Purpose: to mount a bought encoder on the open end of a round aluminium barrel, in line with the barrel's bore. Datum is the barrel's end face; angles count from one of its threads.

The barrel is 56 mm outside with a 34 mm bore and has four M2 threads, 5 mm deep, on a radius of 22 mm, every 90°. The encoder is 35 mm across. Its front has a 14.97 mm pilot, 2 mm long, and three M3 threads, 7 mm deep, on a radius of 13 mm at 0°, 120° and 240°. Its 6 mm shaft points into the barrel, where a coupling ends 6 mm inside the end face.

The encoder must come off with its mount, using a screwdriver from behind. A flexible coupling takes small errors of alignment. The encoder weighs under 100 g, and 3,000 are needed a year.

The encoder's threads face the barrel, so its screws must come from inside. The barrel's threads face rearward, so those screws come from outside. A separate disc can take both: the encoder is screwed to it on the bench, and the pair then goes on as one.

The disc is 56 mm across and 3 mm thick, flush with the barrel. A 33.97 mm pilot, 2 mm long, enters the bore. With the pilot the middle is 5 mm thick, which takes the M3 countersinks. Their heads lie below the face and clear of the coupling. An M3 x 10 screw then has about 5 mm of thread in the encoder.

The four 2.4 mm holes lie outside the encoder's body, so a screwdriver reaches them from behind.

I turn it from 6061-T6 bar. Pilot and 15 mm bore are cut in one chucking, so that only the small play of the two pilots adds to the error.

The model, in OpenSCAD:

```openscad
// Encoder plate.

$fn = 192;

PILOT_PLAY = 0.03;
LEAD_IN = 0.5;
CLEARANCE = [[2, 2.4], [2.5, 2.7], [3, 3.4], [4, 4.5], [5, 5.5], [6, 6.6]];
COUNTERSINK = [[3, 6.9], [4, 9.4]];
BARREL_D = 56;
BARREL_BORE = 34;
PLATE_PILOT_L = 2;
PLATE_T = 3;
PLATE_SCREW_R = 22;
SECOND_PILOT = [15, 2];
SECOND_SCREW_R = 13;

PLATE_PILOT_R = (BARREL_BORE - PILOT_PLAY) / 2;
PLATE_FRONT = [
    [PLATE_PILOT_R - LEAD_IN, -PLATE_PILOT_L],
    [PLATE_PILOT_R, LEAD_IN - PLATE_PILOT_L],
    [PLATE_PILOT_R, 0],
    [BARREL_D / 2 - 0.3, 0],
    [BARREL_D / 2, 0.3]
];
PLATE_BACK = [
    [BARREL_D / 2, PLATE_T - LEAD_IN],
    [BARREL_D / 2 - LEAD_IN, PLATE_T]
];

eps = 0.01;

// All that lies between a bored profile and the axis.
module inside(profile) {
    rotate_extrude()
        polygon(concat(
            [[0, profile[0][1]]],
            profile,
            [[0, profile[len(profile) - 1][1]]]
        ));
}

// A hole through the whole plate.
module hole(d) {
    translate([0, 0, -PLATE_PILOT_L - eps])
        cylinder(d = d, h = PLATE_PILOT_L + PLATE_T + 2 * eps);
}

// A through hole with a 90 degree countersink in the pilot's face.
module countersunk_hole(d, head_d) {
    hole(d);
    translate([0, 0, -PLATE_PILOT_L - eps])
        cylinder(r1 = head_d / 2 + eps, r2 = d / 2, h = (head_d - d) / 2 + eps);
}

difference() {
    inside(concat(PLATE_FRONT, PLATE_BACK));

    hole(SECOND_PILOT[0]);

    for (i = [0:3])
        rotate([0, 0, i * 90])
            translate([PLATE_SCREW_R, 0, 0])
                hole(lookup(2, CLEARANCE));

    // the encoder is screwed on from inside
    for (i = [0:2])
        rotate([0, 0, i * 120])
            translate([SECOND_SCREW_R, 0, 0])
                countersunk_hole(lookup(3, CLEARANCE), lookup(3, COUNTERSINK));
}
```
